An operator's laptop, 325 x 216 mm and 2.2 kg, rides on the back of an outdoor cart on a surface that slopes 22° down towards the user. Two support arms, each 20 mm wide and 205 mm long, lie 110 mm to either side of the middle; each begins 10 mm in from the surface's upper edge and takes M5 bolts 60 and 180 mm from its own upper end. A strip 300 mm long and 20 mm wide, screwed on from below at three points 120 mm apart, keeps the laptop from sliding off. An emergency stop in a 68 mm square box must stand beside the laptop, held by two M4 screws at opposite corners of a 50 mm square, and may be struck with 100 N. The cart needs one such surface a year.

Birch plywood, 12 mm thick and varnished, is light, kind to the laptop and quick to rout as a single piece.

The main area is 335 x 242 mm. That leaves 5 mm on each side of the laptop and 20 mm below it for the strip. An 80 mm square ear on the user's left carries the stop box, 11 mm clear of the laptop, so a hand finds the button without touching the keys.

A 100 N blow acts 40 mm beyond the ear's root: 4 N m on a section 80 mm wide and 12 mm thick, or about 2 MPa. All corners are rounded to 8 mm, the inner ones at the ear as well.

The four arm bolts lie under the laptop, so their holes are countersunk to 11.2 mm. The strip's three screws are countersunk in the underside.

The model, in build123d:

```python
"""Shelf. Its origin is the middle of the top face's upper edge; y runs down the slope towards the user, x to the user's left."""

from math import radians, tan
from build123d import *

SHELF_W = 335
SHELF_DEEP = 242
SHELF_T = 12
ARM_X = 110
ARM_BOLTS = (70, 190)
SHELF_LEDGE = 20
LEDGE_SCREWS = (-120, 0, 120)
STOP_BOX_SCREWS = ((-25, 25), (25, -25))
STOP_EAR = 80
STOP_AT = (SHELF_W + STOP_EAR) / 2, 80
CLEAR = {3: 3.4, 4: 4.5, 5: 5.5, 6: 6.6, 8: 9, 10: 11}
POINT = 1 / tan(radians(59))  # height of a drill's point, a unit of radius
Z = Vector(0, 0, 1)
BOTH = (-1, 1)


def hole(at, along, d, depth, **more):
    return {"at": list(at), "along": list(along), "d": d, "depth": depth, **more}


def drilled(holes):
    """Drills, reams, taps and countersinks the part that is being built."""
    for h in holes:
        r = h.get("ream", h["d"]) / 2
        side = [(r, h["depth"] - r * POINT), (0, h["depth"]), (0, -1)]
        if "tap" in h:
            side += [(h["tap"] / 2, -1), (h["tap"] / 2, h["tap_depth"]), (r, h["tap_depth"])]
        elif "countersink" in h:
            side += [(h["countersink"] / 2 + 1, -1), (r, h["countersink"] / 2 - r)]
        else:
            side += [(r, -1)]
        across = Plane(h["at"], z_dir=h["along"])
        with BuildSketch(Plane(h["at"], x_dir=across.x_dir, z_dir=-across.y_dir)) as section:
            Polygon(*side[::-1], align=None)
        revolve(section.sketch, Axis(h["at"], h["along"]), mode=Mode.SUBTRACT)


def prism(outline, z0, z1, mode=Mode.ADD):
    """Extrudes a sketch that lies in XY from z0 to z1."""
    extrude(Pos(0, 0, z0) * outline, z1 - z0, dir=Z, mode=mode)


def shifted(points, by):
    return [(x + by[0], y + by[1]) for x, y in points]


LEDGE_Y = SHELF_DEEP - SHELF_LEDGE / 2
SHELF_BOLTS = [(s * ARM_X, y) for s in BOTH for y in ARM_BOLTS]
SHELF_HOLES = ([hole((*at, 0), -Z, CLEAR[5], SHELF_T + 4, countersink=11.2) for at in SHELF_BOLTS]
               + [hole((x, LEDGE_Y, -SHELF_T), Z, CLEAR[3], SHELF_T + 3, countersink=6) for x in LEDGE_SCREWS]
               + [hole((*at, 0), -Z, CLEAR[4], SHELF_T + 4) for at in shifted(STOP_BOX_SCREWS, STOP_AT)])


def shelf_outline():
    with BuildSketch() as s:
        with Locations((0, SHELF_DEEP / 2)):
            Rectangle(SHELF_W, SHELF_DEEP)
        with Locations(STOP_AT):
            Rectangle(STOP_EAR, STOP_EAR)
        fillet(s.vertices(), 8)
    return s.sketch


with BuildPart() as p:
    prism(shelf_outline(), -SHELF_T, 0)
    drilled(SHELF_HOLES)

result = p.part
```
